A mains push switch needs a lid, 1,000,000 a year in V-0 plastic, that guides its plunger and hangs the switch in a steel strip 13 mm wide and 1.8 mm thick, with an 11.2 mm square entry and an 8 mm slot. Measured from the housing's rim (18.6 x 12.4 mm outside, 15.1 x 10.8 mm inside) and the plunger's axis, the strip's back lies 5.8 mm up; the plunger is 6.2 mm square, and its shoulders, 14.6 x 3.4 mm, stop 1 mm up; the housing's two side catches, 1.7 mm wide, 2.1 mm tall and 0.6 mm proud, have their undersides 4.9 mm down. A latch wire of 0.5 mm pivots on an arm lying 4.1 to 6 mm in front of the axis, centred 0.45 mm up, and pushes up with 6.3 N, while a 50 N press pulls the housing away from the lid.

The skirts have to bend over 0.6 mm catches, so the lid is moulded in unfilled PA6 V0. Each skirt is 0.65 mm thick and bends over about 5 mm: 3 x 0.65 x 0.56 / (2 x 5²) = 2.2 % strain. It tapers to 3.8 mm wide at the window. A press puts 25 N on each catch, or 26 MPa on its sill.

The 7.7 mm square guide runs in the strip's slot. A round step bears behind the strip and two wings in front, with rounded pips that cut the gap from 2.1 to 1.9 mm. Fingers on the end walls straddle the strip.

The bore is 6.45 mm square at the rim and narrows with the draft. The latch wire lies in a blind groove 0.65 mm wide, which the housing's rim closes; a lug behind the wire's knee keeps the arm in. Four lips locate the lid inside the rim with 0.1 mm of play.

CAD program (FreeCAD, mm):

```python
"""Cover. Lid with snap skirts, the plunger's guide, and the bayonet that fixes the switch in its bracket.

Z counts up from the housing's underside, 12.3 mm below its rim; X and Y count from the plunger's axis, with the front at -Y.
"""

import FreeCAD as App
import Part
from FreeCAD import Vector
from math import radians, sqrt, tan

DRAFT, PLAY, WALL = 0.5, 0.2, 0.9
SLOPE = tan(radians(DRAFT))
EDGE_R, CORNER_R, SMALL_R, BREAK_R = 0.4, 0.3, 0.2, 0.15
BODY_L, BODY_W, RIM_Z = 18.6, 12.4, 12.3
ROOM_L = 15.1
ROOM_W = 10.8
DECK_Z = 14
DECK_T = 0.7
SKIRT_W, SKIRT_TIP_W, SKIRT_END_Z = 11.1, 3.8, 6
SKIRT_T = 0.65  # leaves the least wall of 0.6 at the drafted tip
WINDOW_W, WINDOW_H, WINDOW_Z = 1.9, 2.4, 7.3
SPOT_D, SPOT_Z, SPOT_DEPTH = 2.4, 11.5, 0.05
COLLAR_L, COLLAR_W, COLLAR_CUT, COLLAR_Z = 10.5, 10.7, 1.9, 17
STEP_R, STEP_Z = 5.6, 18.1
GUIDE_W, GUIDE_CUT, GUIDE_Z = 7.7, 0.7, 20.2
END_X, END_T, END_W, WEB_T = 7.05, 0.9, 10.9, 1.2
FINGER = ((STEP_Z, END_X, END_T - 2 * (STEP_Z - DECK_Z) * SLOPE, 3), (21.5, END_X, 0.75, 2.9), (23.9, 6.95, 0.45, 2.4))  # height, x, thickness, width
WING_L, WING_TOP_L, WING_TIP_H, WING_Z, WING_ROUND, WING_LEAN = 10.4, 5.2, 0.7, 24.2, 2, 2
WING_OUT_R, WING_OUT_Y, WING_IN_R, WING_IN_Y = 8, 5.65, 7.8, 4.6
STEM_W, STEM_Y, PIP_X, PIP_W, PIP_H = 2.5, 3.4, 4.2, 1, 0.25
LIP_L, LIP_T, LIP_H, LIP_PLAY, LIP_LEAD = 3.5, 0.8, 1.2, 0.1, 5
HOLLOW_W, HOLLOW_CUT, RIB_W = 8.7, 1.4, 2.2
BEARING_W, BEARING_H, KNEE_W, LUG_T, LUG_H = 0.65, 0.7, 1.1, 0.6, 0.5
SLIDE_W = 6.2
SLIDE_PLAY = 0.25
HOOK_D = 0.5
HOOK_R = 0.5
SIDE_Y = BODY_W / 2
STOP_Z = DECK_Z - DECK_T
BORE_W = SLIDE_W + SLIDE_PLAY
X, Y, Z = Vector(1, 0, 0), Vector(0, 1, 0), Vector(0, 0, 1)


def block(length, width, bottom, top, y=0):
    """A box between two heights, centred in plan on (0, y)."""
    return Part.makeBox(length, width, top - bottom, Vector(-length / 2, y - width / 2, bottom))


def symmetric(*right):
    """A face in XZ from the corners of its right half."""
    points = [Vector(x, 0, z) for x, z in (*right, *[(-x, z) for x, z in reversed(right)])]
    return Part.Face(Part.makePolygon([*points, points[0]]))


def rounded(length, width, radius, centre):
    """A rectangle with rounded corners, or sharp ones if the radius is 0."""
    x, y = length / 2 - radius, width / 2 - radius
    corners = [centre + Vector(*c, 0) for c in ((x, y), (-x, y), (-x, -y), (x, -y))]
    if radius == 0:
        return Part.makePolygon([*corners, corners[0]])
    arcs = [Part.makeCircle(radius, c, Z, 90 * i, 90 * (i + 1)) for i, c in enumerate(corners)]
    edges = []
    for arc, following in zip(arcs, arcs[1:] + arcs[:1]):
        edges += [arc, Part.makeLine(arc.Vertexes[-1].Point, following.Vertexes[0].Point)]
    return Part.Wire(edges)


def drafted(length, width, height, angle, centre, radius=0):
    """A rectangular block that narrows away from its base; a negative height points down."""
    inset = abs(height) * tan(radians(angle))
    base = rounded(length, width, radius, centre)
    end = rounded(length - 2 * inset, width - 2 * inset, max(radius - inset, 0), centre + Vector(0, 0, height))
    return Part.makeLoft([base, end], True, True)


def quadrants(corner):
    """A solid from one quadrant, mirrored into all four."""
    pair = corner.fuse(corner.mirror(Vector(), X))
    return pair.fuse(pair.mirror(Vector(), Y))


def along(shape, axis, height=None):
    """The straight edges parallel to an axis, all of them or those at one height."""
    return [
        e for e in shape.Edges
        if isinstance(e.Curve, Part.Line)
        and abs(e.tangentAt(e.FirstParameter).dot(axis)) > 0.99999
        and (height is None or abs(e.CenterOfMass.z - height) < 0.01)
    ]


def nearest(shape, point):
    """The edge whose middle is nearest to a point."""
    return min(shape.Edges, key=lambda e: e.CenterOfMass.distanceToPoint(point))


def top_edges(shape):
    """The edges of the topmost face."""
    return max(shape.Faces, key=lambda f: f.CenterOfMass.z).Edges


def wing():
    """Front bayonet wing of the cover: a curved blade on a stem, with a pip under each arm that takes up play on the strip."""
    height = WING_Z - STEP_Z
    outside = Part.makeCone(
        WING_OUT_R, WING_OUT_R - height * tan(radians(WING_LEAN)), height, Vector(0, WING_OUT_R - WING_OUT_Y, STEP_Z)
    ).common(drafted(BODY_L, COLLAR_W, height, WING_LEAN, Vector(0, 0, STEP_Z)))
    stem = drafted(STEM_W, COLLAR_W, height, DRAFT, Vector(0, -STEM_Y - COLLAR_W / 2, STEP_Z), CORNER_R)
    inside = Part.makeCone(
        WING_IN_R, WING_IN_R + height * SLOPE, height, Vector(0, WING_IN_R - WING_IN_Y, STEP_Z)
    ).cut(stem)
    face = symmetric(
        (STEM_W / 2, STEP_Z), (STEM_W / 2, GUIDE_Z), (PIP_X - PIP_W / 2, GUIDE_Z), (PIP_X, GUIDE_Z - PIP_H),
        (PIP_X + PIP_W / 2, GUIDE_Z), (WING_L / 2, GUIDE_Z), (WING_L / 2, GUIDE_Z + WING_TIP_H), (WING_TOP_L / 2, WING_Z)
    ).extrude(Vector(0, -SIDE_Y, 0))
    face = face.makeFillet(WING_ROUND, along(face, Y, WING_Z))
    face = face.makeFillet(EDGE_R, along(face, Y, GUIDE_Z - PIP_H))
    return outside.cut(inside).common(face)


def skirt():
    """Front snap skirt of the cover, with the window that takes the base's catch and a shallow round spot above it."""
    tip = SIDE_Y + (RIM_Z - SKIRT_END_Z) * SLOPE
    points = [
        Vector(-SKIRT_W / 2, y, z)
        for y, z in ((-tip, SKIRT_END_Z), (-SIDE_Y, RIM_Z), (WALL - SIDE_Y, RIM_Z), (WALL - SIDE_Y, DECK_Z),
                     (-SIDE_Y - SKIRT_T, DECK_Z), (-SIDE_Y - SKIRT_T, SKIRT_END_Z))
    ]
    section = Part.Face(Part.makePolygon([*points, points[0]])).extrude(Vector(SKIRT_W, 0, 0))
    section = section.makeFillet(EDGE_R, [nearest(section, Vector(0, -BODY_W, DECK_Z))])
    section = section.makeChamfer(PLAY, [nearest(section, Vector(0, -tip, SKIRT_END_Z))])  # lead-in
    face = symmetric(
        (SKIRT_TIP_W / 2, SKIRT_END_Z), (SKIRT_TIP_W / 2, WINDOW_Z), (SKIRT_W / 2, RIM_Z), (SKIRT_W / 2, DECK_Z)
    ).extrude(Vector(0, -BODY_W, 0))
    face = face.makeFillet(CORNER_R, along(face, Y, SKIRT_END_Z))
    window = block(WINDOW_W, BODY_W, WINDOW_Z, WINDOW_Z + WINDOW_H, -BODY_W / 2)
    spot = Part.makeCylinder(SPOT_D / 2, SPOT_DEPTH, Vector(0, -SIDE_Y - SKIRT_T, SPOT_Z), Y)
    return section.common(face).cut(window).cut(spot)


def end_wall():
    """Right end wall of the cover, with its finger and the web that ties it to the collar."""
    height = STEP_Z - DECK_Z
    web_l = END_X - COLLAR_L / 2 + PLAY
    wall = drafted(END_T, END_W, height, DRAFT, Vector(END_X, 0, DECK_Z), SMALL_R)
    web = drafted(web_l, WEB_T, height, DRAFT, Vector(END_X - web_l / 2, 0, DECK_Z))
    finger = Part.makeLoft([rounded(thick, wide, SMALL_R, Vector(x, 0, z)) for z, x, thick, wide in FINGER], True, True)
    finger = finger.makeFillet(BREAK_R, top_edges(finger))
    return wall.fuse(web).fuse(finger)


def hollow_outline(z, inset):
    """One quadrant of the hollow at a height, with all its sides moved inward."""
    x, y, far = RIB_W / 2 + inset, WEB_T / 2 + inset, HOLLOW_W / 2 - inset
    cut = HOLLOW_CUT - (2 - sqrt(2)) * inset
    corners = ((x, y), (far, y), (far, far - cut), (far - cut, far), (x, far), (x, y))
    return Part.makePolygon([Vector(*corner, z) for corner in corners])


step = Part.makeCylinder(STEP_R, STEP_Z - DECK_Z, Vector(0, 0, DECK_Z))
step = step.makeFillet(SMALL_R, top_edges(step))
step = step.common(block(COLLAR_L, COLLAR_W, DECK_Z, STEP_Z))

cover = block(BODY_L, BODY_W, RIM_Z, DECK_Z)
cover = cover.makeFillet(EDGE_R + SMALL_R, along(cover, Z))
cover = cover.makeFillet(EDGE_R, top_edges(cover))

# Collar, round step and guide
collar = block(COLLAR_L, COLLAR_W, DECK_Z, COLLAR_Z)
collar = collar.makeChamfer(COLLAR_CUT, along(collar, Z))
collar = collar.makeFillet(EDGE_R, along(collar, Z))
collar = collar.makeFillet(SMALL_R, top_edges(collar))

guide = block(GUIDE_W, GUIDE_W, STEP_Z, GUIDE_Z)
guide = guide.makeChamfer(GUIDE_CUT, along(guide, Z))
guide = guide.makeFillet(SMALL_R, top_edges(guide))

cover = cover.fuse(collar).fuse(step).fuse(guide).removeSplitter()
for feature in (wing(), skirt(), end_wall()):
    cover = cover.fuse(feature).fuse(feature.rotated(Vector(), Z, 180)).removeSplitter()

# Hollow underside; its ribs guide the plunger
room = block(ROOM_L, HOLLOW_W, RIM_Z, STOP_Z)
room = room.makeFillet(EDGE_R, along(room, Z))
room = room.cut(block(RIB_W, BODY_W, RIM_Z, STOP_Z))
hollow_top = COLLAR_Z - WALL
hollow = quadrants(
    Part.makeLoft(
        [hollow_outline(STOP_Z, 0), hollow_outline(hollow_top, (hollow_top - STOP_Z) * SLOPE)], True, True
    )
)
bore = drafted(BORE_W, BORE_W, GUIDE_Z - RIM_Z, DRAFT, Vector(0, 0, RIM_Z), EDGE_R)
cover = cover.cut(room).cut(hollow).cut(bore)

# The hook's bearing: a blind groove that the base's rim closes, and a lug behind the knee that keeps the arm in it
for width, length in ((BEARING_W, SIDE_Y - BORE_W / 2 - LUG_T), (KNEE_W, HOOK_R + HOOK_D / 2)):
    cover = cover.cut(block(width, length, RIM_Z, RIM_Z + BEARING_H, -BORE_W / 2 - LUG_T - length / 2))
lug = drafted(RIB_W, LUG_T, -LUG_H, LIP_LEAD, Vector(0, -(BORE_W + LUG_T) / 2, RIM_Z))
# Lips that locate it in the base
lip_x = (ROOM_L - LIP_L) / 2 - LIP_PLAY
lip_y = (ROOM_W - LIP_T) / 2 - LIP_PLAY
lips = quadrants(drafted(LIP_L, LIP_T, -LIP_H, LIP_LEAD, Vector(lip_x, lip_y, RIM_Z), CORNER_R))

result = cover.fuse(lug).fuse(lips).removeSplitter()
Part.show(result)
```
